We need the terminal that presses on the end of a 14500 cell in a robot car and takes its current into the circuit board: 1.3 A with the motors stalled, 2.4 A for a moment. Allow at least 2 N of contact force.

Measure from the board's top face and the middle of the cell. The cell's axis is 9.7 mm up and its end nominally at x = 25; cells run from 49.2 to 50.5 mm long, with one of these parts at each end. With no cell in, nothing may reach further in than x = 24.

A plastic holder surrounds it: a slot 6.4 mm wide in an end wall 17.6 mm high, a floor 1.6 mm thick, and a sill 2.4 mm wide and 7 mm high whose outer face, at x = 28, backs the foot. On the foot's other side, from x = 28.25, stand two guides 4 mm high and 4.4 mm apart, which take the cell's push. Between them a notch 2.4 mm wide, open outward from x = 28, leads down through the floor. The board is 1.6 mm thick with a 1.8 mm plated hole at x = 28.1. Nothing else ties the holder down, so this part must. We use 16,000 a year.

A spring, a conductor and a hold-down in one piece suggests strip: 0.25 mm spring steel, 6 mm wide, stamped and formed, then nickel plated for contact and solder. The bends lie across the rolling direction.

There are only 3 mm between foot and cell, too little for a plain bent tongue. So the leg rises to 16 mm, folds over on 1 mm radii, and a 5 mm leaf comes back down to a rounded nose at the height of the cell's axis. Leg, fold and leaf all bend, at an estimated 5 N/mm.

The shape is that with a cell in place. The leaf is formed 7.5° further in, which puts the free nose at about x = 24.2. A 50 mm cell then pushes each end back 0.8 mm, for 4 N, and the shortest cell 0.4 mm, for just the 2 N asked; this is to be tested.

From the top of the holder's floor downward the strip narrows to a tail 1.5 mm wide, which ends 1.4 mm under the board. The shoulders left above it bear on the floor and, once soldered, hold the holder down.

CAD program (CadQuery, mm):

```python
"""Cell contact. Tail, leg, fold, leaf and nose, for the holder's +x end. Once the tail is soldered, the shoulders hold the holder down.
Leg, fold and leaf all spring, at 5 N a mm; the holder's ends stop the cell at a strain of 0.4%. The leg is drawn straight."""

from math import cos, radians, sin
import cadquery as cq

SIDES = (-1, 1)  # across the strip, toward -y and +y
CELL_L = 50
CELL_H = 9.7
HOLDER_FLOOR = 1.6
CONTACT_X, CONTACT_H, CONTACT_W, CONTACT_T, CONTACT_R = 28, 15.8, 6, 0.25, 1
LEAF_ANGLE, NOSE_R, NOSE_ANGLE, TIP_L, CONTACT_PRESS = 6, 1.5, 30, 1.2, 0.04
TAIL_W = 1.5
TAIL_L = 3
CONTACT_CORNER = 0.3
LEAF_L = (CONTACT_H - CONTACT_R - CELL_H - (NOSE_R - CONTACT_R) * sin(radians(LEAF_ANGLE))) / cos(radians(LEAF_ANGLE))
FOLD_L = (CONTACT_X - CONTACT_R - LEAF_L * sin(radians(LEAF_ANGLE)) + (NOSE_R - CONTACT_R) * cos(radians(LEAF_ANGLE))
          - NOSE_R - CONTACT_T - CELL_L / 2 + CONTACT_PRESS)
CONTACT_RUNS = [TAIL_L + CONTACT_H - CONTACT_R, FOLD_L, LEAF_L, TIP_L]
CONTACT_BENDS = [(90, CONTACT_R), (90 - LEAF_ANGLE, CONTACT_R), (NOSE_ANGLE, NOSE_R)]


def skin_points(skin):
    """Start, then the start, middle and end of each bend, then the tip, in x and z."""
    x, z, heading = CONTACT_X + skin, -TAIL_L, 90
    points = [(x, z)]
    for (angle, radius), length in zip(CONTACT_BENDS, CONTACT_RUNS):
        r = radius + skin
        a = radians(heading)
        centre_x = x + length * cos(a) - r * sin(a)
        centre_z = z + length * sin(a) + r * cos(a)
        for turn in (0, angle / 2, angle):
            a = radians(heading + turn)
            x, z = centre_x + r * sin(a), centre_z - r * cos(a)
            points.append((x, z))
        heading += angle
    a = radians(heading)
    points.append((x + CONTACT_RUNS[-1] * cos(a), z + CONTACT_RUNS[-1] * sin(a)))
    return points


inner, outer = skin_points(0), skin_points(CONTACT_T)
profile = cq.Workplane("XZ").moveTo(*outer[0])
for points in (inner, outer[::-1]):
    profile = profile.lineTo(*points[0])
    for i in (1, 4, 7):
        profile = profile.lineTo(*points[i]).threePointArc(points[i + 1], points[i + 2])
    if points is inner:
        profile = profile.lineTo(*points[-1])
contact = profile.close().extrude(CONTACT_W / 2, both=True)

beside_tail = (
    cq.Workplane("XY", origin=(CONTACT_X, 0, HOLDER_FLOOR))
    .pushPoints([(0, side * (TAIL_W + CONTACT_W) / 2) for side in SIDES])
    .rect(1, CONTACT_W)
    .extrude(-(TAIL_L + HOLDER_FLOOR))
)
contact = contact.cut(beside_tail)

# corners of the shoulders
contact = (
    contact.edges("|X")
    .filter(lambda e: abs(e.Center().z - HOLDER_FLOOR) < 0.01)
    .fillet(CONTACT_CORNER)
)

result = contact
```
